Inside a fan's zinc gear case, a bronze gear cluster with a 4.05 mm bore turns at 27 rpm on a fixed pin. Design the pin. Heights are from the worm's axis. The case has 4 mm reamed holes in two walls, the upper from 7.3 to 12.8 mm above and the lower from 19.3 to 24.8 mm below. It is fitted from above, once the gears are in place, and must neither turn nor work loose. The pinion's teeth push sideways with up to 31 N, about 9.5 mm below the datum. The case is packed with grease, and 30,000 fans are built a year.

The cluster slides on this pin for the fan's whole life, so the surface must be hard. I use case-hardening steel 16MnCr5, cold headed, hardened and ground.

The running length is 3.98 mm across, which gives the gears 0.07 mm of play and slips through the lower wall's hole. Only the last 5.5 mm under the head is knurled, to 4.03 mm. It bites into the upper wall and keeps the pin from turning, while the rest drops through freely.

A head 7 mm across and 1.5 thick stops the press at the wall's outer face. The lower end reaches 24 mm below the datum, so it has 4.7 mm of support and doesn't stand out of the case. Between the walls the 31 N bends the pin with about 190 N mm, or 31 MPa, so 4 mm is ample.

CAD program (OpenSCAD, mm):

```openscad
// Spindle.

$fn = 96;

eps = 0.01;

press = 0.03;
spindle_d = 4;
spindle_z = [-24, 13];
spindle_head = [7, 1.5];
knurl_z = 7.5;

spindle_run = spindle_d - 0.02;

low = spindle_z[0];
top = spindle_z[1];
head = spindle_head[0];
high = spindle_head[1];

module spindle() {
    rotate_extrude()
        polygon([
            [0, low],
            [spindle_run / 2, low],
            [spindle_run / 2, knurl_z],
            [(spindle_d + press) / 2, knurl_z],
            [(spindle_d + press) / 2, top],
            [head / 2, top],
            [head / 2, top + high],
            [0, top + high]
        ]);
}

spindle();
```
